The belly of a mini quadcopter is its slide-out battery, and this is the module's lower shell. Datum: floor under the rotors' centre, nose −y, mm.

- Outside: belly z 11, tail y 48, 26 wide at z 23; front joint leans from y −16.5 at z 11 to −18.3 at z 23.
- Lid: underside z 21.9, with a lip 0.8 deep set 1.0 inside its edge; closed for good.
- Cell: 20 × 40 × 7, 10.5 g, front at y −2, on a 2 thick pad; needs 1 to swell.
- Latch: leaf 10 wide, 1.7 thick, 1.6 holes at (±2.3, 3.2) with recesses 3.2 × 0.7; grip 11 × 8 at y −9.6 passes through the floor; tongue 4 wide passes forward.
- Charge board: 22 wide, y −15.9 to −3.3, underside z 16.4, 1.6 holes at (±9.1, −6.3); sockets 7 wide at x −5.4 and 7.5 at x 5.2 face forward; USB plugs push rearward.
- 200,000 a year.

The lid never comes off again, so I choose ABS, which welds well by ultrasound. The moulding carries a ridge 0.4 mm wide and 0.3 mm high on its rim, which melts into the gap round the lid's lip.

Walls are 0.9 mm, which puts the inner floor at z 11.9; the side walls thin to about 0.75 mm at the tail's corners. Pad and cell then reach z 20.9 and leave the 1 mm for swelling. Low walls and ribs stand 0.2 to 0.4 mm off the cell on all four sides. The front walls also stand just behind the charge board and back it when a USB plug is pushed in.

The board sits on two ribs, each with a post in it that carries a 1.4 mm peg. Notches in the front wall, open at the top, let it drop in with its sockets already soldered.

The latch sits over two 1.5 mm studs, whose ends are formed by heat into 3 mm heads. They are 0.45 mm high and lie inside the leaf's recesses, so they never touch the cell. An opening with 0.2 mm of play all round takes the grip.

The model, in CadQuery:

```python
"""Battery case."""

import math
import cadquery as cq

THIN_WALL = 0.9
WALL = 1.0
DRAFT = 1.0
PLAY = 0.2
CATCH_PLAY = 0.3  # on each side of the latch's tongue and leaf
DECK = 23  # underside of the lower frame
TAIL_Y = 48
TAIL_HALF = 10
TAIL_START = 35
TAIL_ROUND = 5.5
BELLY, BELLY_HALF, BELLY_ROUND, BELLY_LEAN = 11, 13, 2.5, 3.5
SPLIT_TOP, SPLIT_BOTTOM = -18.3, -16.5  # y of the joint between chin and battery
CASE_FLOOR = BELLY + THIN_WALL
LID_T, LID_LIP, LIP_PLAY = THIN_WALL, 0.8, 0.1
LID_Z = DECK - PLAY - LID_T
BATTERY_TAIL = (42, 40, 9)  # where the belly turns up, its slope and radius
GRIP_Y = -9.6
GRIP_L = 8
GRIP_W = 11
LATCH_ROOT = 1
LATCH_W = 10
LATCH_T = 1.7
TONGUE_W = 4
STUD_D, STUD_HEAD_D, STUD_HEAD_H, STUD_SINK = 1.5, 3, 0.45, 0.7  # the staked heads lie sunk in the leaf
LATCH_STUDS = [(x, LATCH_ROOT + 2.2) for x in (-2.3, 2.3)]
CELL_W = 20
CELL_L = 40
CELL_FRONT = -2
CELL_PLAY = 0.3
CRADLE_TOP, CRADLE_RIBS, CRADLE_BACK_W = 19.2, (8, 28), 10  # walls and ribs round the cell
POWER_X = -5.4
POWER_W = 7
USB_X = 5.2
USB_W = 7.5
SOCKET_FACE = -17.2
BOARD_T = 0.8
PEG_D = 1.4
CHARGE_FRONT = -15.9
CHARGE_Z = 16.4
CHARGE_PEGS, CHARGE_RIB_END = [(-9.1, -6.3), (9.1, -6.3)], -12.5


def slope(degrees):
    return math.tan(math.radians(degrees))


def level(z):
    return cq.Plane.named("XY", (0, 0, z))


def across(y):
    """The x-z plane at y; it faces the nose."""
    return cq.Plane.named("XZ", (0, y, 0))


def outline(corners, plane):
    """A face through corners (u, v) or (u, v, radius)."""
    face = cq.Face.makeFromWires(cq.Wire.makePolygon([cq.Vector(c[0], c[1], 0) for c in corners], close=True))
    for c in corners:
        if len(c) > 2:
            at = cq.Vector(c[0], c[1], 0)
            face = face.fillet2D(c[2], [min(face.Vertices(), key=lambda v: (v.Center() - at).Length)])
    return face.moved(plane.location)


def both(half):
    """The corners of an outline that is symmetric about u = 0."""
    return [*half, *((-c[0], *c[1:]) for c in reversed(half))]


def rim_of(faces):
    """The edges round a patch of faces."""
    edges = [e for f in faces for e in f.Edges()]
    return [e for e in edges if sum(e.isSame(g) for g in edges) == 1]


def post(at, d, length, degrees=DRAFT / 2, way=(0, 0, 1)):
    """A round post or cored hole: d at its start, narrowing along its way (widening if degrees is negative)."""
    return cq.Workplane(obj=cq.Solid.makeCone(d / 2, d / 2 - length * slope(degrees), length, cq.Vector(*at), cq.Vector(*way)))


def split_at(z):
    """y of the leaning joint between chin and battery."""
    return SPLIT_BOTTOM + (SPLIT_TOP - SPLIT_BOTTOM) * (z - BELLY) / (DECK - BELLY)


def battery_plan(inset, z):
    lean = (DECK - z) * slope(BELLY_LEAN)
    half, corner = BELLY_HALF - lean - inset, (TAIL_HALF - lean - inset / 2, TAIL_Y - lean - inset, TAIL_ROUND - inset)
    return outline(both([(half, split_at(z) + PLAY + inset), (half, TAIL_START + 2 - inset / 4, 18), corner]), level(z))


def battery_body(inset):
    knee, angle, radius = BATTERY_TAIL
    floor, end = BELLY + inset, TAIL_Y + 2
    side = [(-20, DECK), (-20, floor), (knee - inset / 4, floor, radius - inset), (end, floor + (end - knee + inset / 4) * slope(angle)), (end, DECK)]
    plans = [battery_plan(inset, z).outerWire() for z in (BELLY - 1, LID_Z)]
    profile = cq.Solid.extrudeLinear(outline(side, cq.Plane.named("YZ", (-15, 0, 0))), cq.Vector(30, 0, 0))
    body = cq.Workplane(obj=cq.Solid.makeLoft(plans, True)).intersect(cq.Workplane(obj=profile))
    rim = rim_of([f for f in body.faces().vals() if f.normalAt().z < -0.3])
    return body.newObject([e for e in rim if e.Center().y > SPLIT_BOTTOM + 2]).fillet(BELLY_ROUND - inset)


def tongue_notch():
    half = TONGUE_W / 2 + CATCH_PLAY
    corners = both([(half, CASE_FLOOR), (half + 0.15, LID_Z)])
    return cq.Workplane(across(GRIP_Y - GRIP_L / 2 - 1)).polyline(corners).close().extrude(5)


def cradle():
    """Walls and ribs that stop the cell all round."""
    foot, half = CASE_FLOOR - 0.3, THIN_WALL / 2 + 0.08
    front, rear, gap = CELL_FRONT - CELL_PLAY - THIN_WALL / 2, CELL_FRONT + CELL_L + CELL_PLAY + THIN_WALL / 2, LATCH_W / 2 + CATCH_PLAY

    def wall(x0, x1, y0, y1, top=CRADLE_TOP):
        middle = ((x0 + x1) / 2, (y0 + y1) / 2, foot)
        return cq.Workplane("XY", origin=middle).rect(x1 - x0, y1 - y0).extrude(top - foot, taper=0.6)

    walls = wall(gap, BELLY_HALF, front - half, front + half)
    for y in CRADLE_RIBS:
        walls = walls.union(wall(CELL_W / 2 + CELL_PLAY, BELLY_HALF, y - half, y + half))
    x = CHARGE_PEGS[1][0]
    walls = walls.union(wall(x - half, x + half, CHARGE_RIB_END, front, CHARGE_Z))
    x = CRADLE_BACK_W / 4
    walls = walls.union(wall(x - half, x + half, rear, TAIL_Y, CRADLE_TOP - 2))
    walls = walls.union(walls.mirror("YZ"))
    walls = walls.union(wall(-CRADLE_BACK_W / 2, CRADLE_BACK_W / 2, rear - half, rear + half))
    return walls.intersect(battery_body(WALL / 2))


def make_battery_case():
    """The belly of the aircraft behind the chin. Its two studs are heat-staked over the latch, and the ridge on its rim melts into the gap round the lid's lip.
    It is built as it is after staking and welding."""
    floor = CASE_FLOOR
    grip = (
        cq.Workplane("XY", origin=(0, GRIP_Y, BELLY))
        .rect(GRIP_W + 2 * PLAY, GRIP_L + 2 * PLAY)
        .extrude(THIN_WALL)
        .edges("|Z")
        .fillet(1)
    )
    shell = battery_body(0).cut(battery_body(THIN_WALL)).cut(grip).cut(tongue_notch())
    # Notches for the sockets
    for x, width in ((POWER_X, POWER_W), (USB_X, USB_W)):
        cut = both([(width / 2 + 0.1, CHARGE_Z + BOARD_T), (width / 2 + 0.2, LID_Z)])
        shell = shell.cut(cq.Workplane(across(CHARGE_FRONT + 0.5)).polyline([(x + u, v) for u, v in cut]).close().extrude(4))

    walls = cradle()

    def rear_joint(edge):
        """Whether the edge lies where the rear of the cradle meets the shell."""
        middle = edge.positionAt(0.5)
        if not CELL_FRONT + CELL_L <= middle.y <= TAIL_Y:
            return False
        point = cq.Vertex.makeVertex(*middle.toTuple())
        return all(body.val().distance(point) < 1e-3 for body in (shell, walls))

    case = shell.union(walls).edges().filter(rear_joint).fillet(THIN_WALL / 2)
    # Posts and pegs for the board, studs for the latch
    for x, y in CHARGE_PEGS:
        case = case.union(post((x, y, CHARGE_Z), PEG_D + 0.4, CHARGE_Z - floor + 0.2, -DRAFT, (0, 0, -1)))
        case = case.union(post((x, y, CHARGE_Z), PEG_D, BOARD_T + 1, 3))
    studs = cq.Workplane(level(floor)).pushPoints(LATCH_STUDS).circle(STUD_D / 2).extrude(LATCH_T - STUD_SINK)
    heads = cq.Workplane(level(floor + LATCH_T - STUD_SINK)).pushPoints(LATCH_STUDS).circle(STUD_HEAD_D / 2).extrude(STUD_HEAD_H)
    case = case.union(studs).union(heads)

    down = cq.Vector(0, 0, -LID_LIP)
    melt = (
        cq.Workplane(obj=cq.Solid.extrudeLinear(battery_plan(THIN_WALL / 2, LID_Z), down))
        .cut(cq.Workplane(obj=cq.Solid.extrudeLinear(battery_plan(THIN_WALL + LIP_PLAY, LID_Z), down)))
        .cut(cq.Workplane("XZ", origin=(0, SOCKET_FACE + 0.8, LID_Z)).rect(30, 4).extrude(5))
    )
    return case.union(melt)


result = make_battery_case()
```
